Each lifting tool is guided by two vertical posts, and something on top of each post has to stop the tool at the bottom of its stroke. The post is 60 mm in diameter with an M20 thread in its upper end. It slides in a fixed housing whose top face is a ring, 77 mm inside and 118 mm outside, concentric with the post. A rod wiper sits just inside that ring and must not be touched.

At the bottom the part lands on the ring at up to 150 mm/s. Count on 8 kN resting on each, and 16 kN for the landing. It stands in the open, in workshop dust. There are four per machine, 160 a year.

A flat disc does this: bolted to the post's end, it lands on the housing's ring all round, so the post isn't pushed sideways. At 130 mm it covers the 118 mm ring with 6 mm to spare. Its flat underside stays above the recessed wiper.

The load comes up at the ring, about 49 mm out, and goes down under the bolt head, about 15 mm out. Across a diameter that gives 16 kN x 34 mm / π = 173 N m. With 12 mm thickness and a 22 mm hole the section is 2590 mm³, so 67 MPa. S235 is enough.

It is turned from a sawn slug, which gives a flat landing face square to the hole, and painted. The 22 mm hole clears the M20 bolt. All edges have 1 mm chamfers, since people work beside these posts.

The part in CadQuery (millimetres):

```python
"""Post cap."""

import cadquery as cq

CLEAR = {3: 3.4, 5: 5.5, 6: 6.6, 8: 9, 10: 11, 12: 13.5, 16: 17.5, 20: 22, 24: 26}  # clearance holes
LEAD_IN = 1
POST_CAP = (130, 12)


def turned(profile):
    """A half section of (radius, z) points, revolved about z."""
    return cq.Workplane("XZ").polyline(profile).close().revolve(360, (0, 0), (0, 1))


def ring(outside, bore, length, c):
    """The half section of a ring with four chamfers."""
    a, b = bore / 2, outside / 2
    return [(a, c), (a + c, 0), (b - c, 0), (b, c), (b, length - c), (b - c, length), (a + c, length), (a, length - c)]


result = turned(ring(POST_CAP[0], CLEAR[20], POST_CAP[1], LEAD_IN))
```
